This part is the elbow of a small indoor robot arm. Sizes run from the middle of the elbow axis: x forward along the forearm, y across, z up. It swings round an upper arm 44 mm wide on two flanged ball bearings, 3 x 8 x 3 mm, one on each side. The forearm's M12 nose, with a flat 5.5 mm under its centre, is clamped at z -17 against a face at x 16. A servo frame 46 mm wide has tapped M3 holes in both ends at x -25, z -8 and -19. A push rod, its middle at y 15, drives an M3 pivot at x -38, z 1.5 on the +y side, with up to 48 N. A cable ring of 1.2 mm wire hangs on the -y side at x 1.5, y -32.5, z -30. Ten are needed a year.

Every neighbour sits on a side or at the front, so one U of 2 mm sheet reaches them all. It is 46 mm wide inside, which fits the servo frame and leaves 1 mm beside each face of the upper arm. 5052 aluminium folds at a 2 mm inside radius.

The front wall has a D-shaped hole, 0.1 mm larger than the nose all round, so the flat stops the forearm from turning. The +y cheek runs back to the push rod's pivot, where the rod pushes parallel to the sheet, but 9 mm inside its middle. That bends the sheet with 48 x 9 = 432 N mm. The eye round the pivot is 9 mm wide, of which the 3.4 mm hole leaves 5.6 mm. Across that this makes 6 x 432 / (5.6 x 2²) = 116 MPa, under three quarters of the 160 MPa that 5052-H32 bears before it yields. The -y cheek is shorter and carries a small folded tab with a 3.4 mm hole for the cable ring; notches beside the tab free its bend.

The bearing seats are reamed to 8.04 mm after folding, so that they line up across the 50 mm width. The 0.04 mm is for retaining compound, since a press fit in thin sheet would pinch such small bearings.

The part in CadQuery (millimetres):

```python
"""Elbow bracket."""

import math
import cadquery as cq

SHEET = 2  # arm brackets; the inside bend radius is one thickness throughout
CLEAR_M3 = 3.4
PIVOT_BEARING = 8  # outside diameter
BOND_GAP = 0.04  # a press in thin sheet would pinch these small bearings, so they are bonded with retaining compound
PIVOT_SEAT = PIVOT_BEARING + BOND_GAP
UPPER_HALF = 20  # between the plates
CRANK_R = (11, 4.5)
LEVER = (-38, 1.5)
ELBOW_HALF = UPPER_HALF + SHEET + 1 + SHEET
ELBOW_LUG = 9
ELBOW_WALL, WALL_Z = 16, (-29, -2)
ELBOW_HORN, ELBOW_REAR = (-23.5, 3.5, 2.5), [(-31, -7, 2), (-30.5, -20, 2)]
ELBOW_HOLE = (-23.3, 2.1, 2)  # in the near cheek: centre, diameter
ROLL_AXIS = -17
RING_TAB = (-4, 7, 11.5)  # from, to, reach
RING_HOLE = 3.4
RING_OUT = 7.5
FRAME_X = -27.5
FRAME_T = 5
FRAME_SCREWS = (-8, -19)
PLUG_NOSE = 12
NOSE_FLAT = 5.5
NOSE_PLAY = 0.1


def side(y):
    """The side view's plane at y; it extrudes toward -y."""
    return cq.Workplane("XZ", origin=(0, y, 0))


def belt(plane, *wheels):
    """The outline that runs anticlockwise round circles (x, y, r): r < 0 is a hollow, r = 0 a corner."""
    ways = []
    for (x0, y0, r0), (x1, y1, r1) in zip(wheels, wheels[1:] + wheels[:1]):
        ways.append(math.atan2(y1 - y0, x1 - x0) + math.asin((r0 - r1) / math.hypot(x1 - x0, y1 - y0)))
    rim = lambda w, a: (w[0] + w[2] * math.sin(a), w[1] - w[2] * math.cos(a))
    outline = plane.moveTo(*rim(wheels[0], ways[-1]))
    for k, wheel in enumerate(wheels):
        come, go = ways[k - 1], ways[k]
        if k:
            outline = outline.lineTo(*rim(wheel, come))
        if wheel[2]:
            sweep = math.copysign(((go - come) * math.copysign(1, wheel[2])) % math.tau, wheel[2])
            outline = outline.threePointArc(rim(wheel, come + sweep / 2), rim(wheel, go))
    return outline.close()


fold, (low, high) = ELBOW_WALL - 2 * SHEET, WALL_Z
tab_from, tab_to, reach = RING_TAB
inner, outer = SHEET, 2 * SHEET  # bend radii
front = [(fold, low, 0), (fold, high, 0), (0, 0, ELBOW_LUG), (-11.5, -1, -2.5), ELBOW_HORN]
relief = [(tab_from - SHEET, low + SHEET, 0), (tab_from - SHEET, low + 2 * SHEET, 0), (tab_from, low + 2 * SHEET, 0), (tab_from, low + SHEET, 0),
          (tab_to, low + SHEET, 0), (tab_to, low + 2 * SHEET, 0), (tab_to + SHEET, low + 2 * SHEET, 0), (tab_to + SHEET, low, 0)]
near = belt(side(SHEET - ELBOW_HALF), *front, *ELBOW_REAR, *relief).extrude(SHEET)
far = belt(side(ELBOW_HALF), *front[:3], (-20, 8, -10), (*LEVER, CRANK_R[1]), ELBOW_REAR[1], (tab_from, low, 0)).extrude(SHEET)

bend_y = ELBOW_HALF - outer
wall = (
    cq.Workplane("XY", origin=(0, 0, low))
    .moveTo(fold, -ELBOW_HALF)
    .radiusArc((ELBOW_WALL, -bend_y), -outer)
    .lineTo(ELBOW_WALL, bend_y)
    .radiusArc((fold, ELBOW_HALF), -outer)
    .lineTo(fold, ELBOW_HALF - SHEET)
    .radiusArc((ELBOW_WALL - SHEET, bend_y), inner)
    .lineTo(ELBOW_WALL - SHEET, -bend_y)
    .radiusArc((fold, SHEET - ELBOW_HALF), inner)
    .close()
    .extrude(high - low)
)

# the tab that the key ring hangs in
tab = (
    cq.Workplane("YZ", origin=(tab_from, 0, 0))
    .moveTo(-ELBOW_HALF - reach, low - SHEET)
    .lineTo(-ELBOW_HALF - inner, low - SHEET)
    .radiusArc((SHEET - ELBOW_HALF, low + SHEET), -outer)
    .lineTo(-ELBOW_HALF, low + SHEET)
    .radiusArc((-ELBOW_HALF - inner, low), inner)
    .lineTo(-ELBOW_HALF - reach, low)
    .close()
    .extrude(tab_to - tab_from)
)
ring_hole = (
    cq.Workplane("XY", origin=((tab_from + tab_to) / 2, -ELBOW_HALF - RING_OUT, low - SHEET))
    .circle(RING_HOLE / 2)
    .extrude(SHEET)
)

pivot_seats = side(0).circle(PIVOT_SEAT / 2).extrude(ELBOW_HALF, both=True)
screw_holes = (
    side(0)
    .pushPoints([(FRAME_X + FRAME_T / 2, z) for z in FRAME_SCREWS] + [LEVER])
    .circle(CLEAR_M3 / 2)
    .extrude(ELBOW_HALF, both=True)
)
cheek_hole = side(SHEET - ELBOW_HALF).center(*ELBOW_HOLE[:2]).circle(ELBOW_HOLE[2] / 2).extrude(SHEET)

nose_r, flat = PLUG_NOSE / 2 + NOSE_PLAY, NOSE_FLAT + NOSE_PLAY
half_flat = math.sqrt(nose_r**2 - flat**2)
nose_hole = (
    cq.Workplane("YZ", origin=(ELBOW_WALL - SHEET, 0, ROLL_AXIS))
    .moveTo(-half_flat, -flat)
    .threePointArc((0, nose_r), (half_flat, -flat))
    .close()
    .extrude(SHEET)
)

result = (
    wall.union(near)
    .union(far)
    .union(tab)
    .cut(ring_hole)
    .cut(pivot_seats)
    .cut(screw_holes)
    .cut(cheek_hole)
    .cut(nose_hole)
)
```
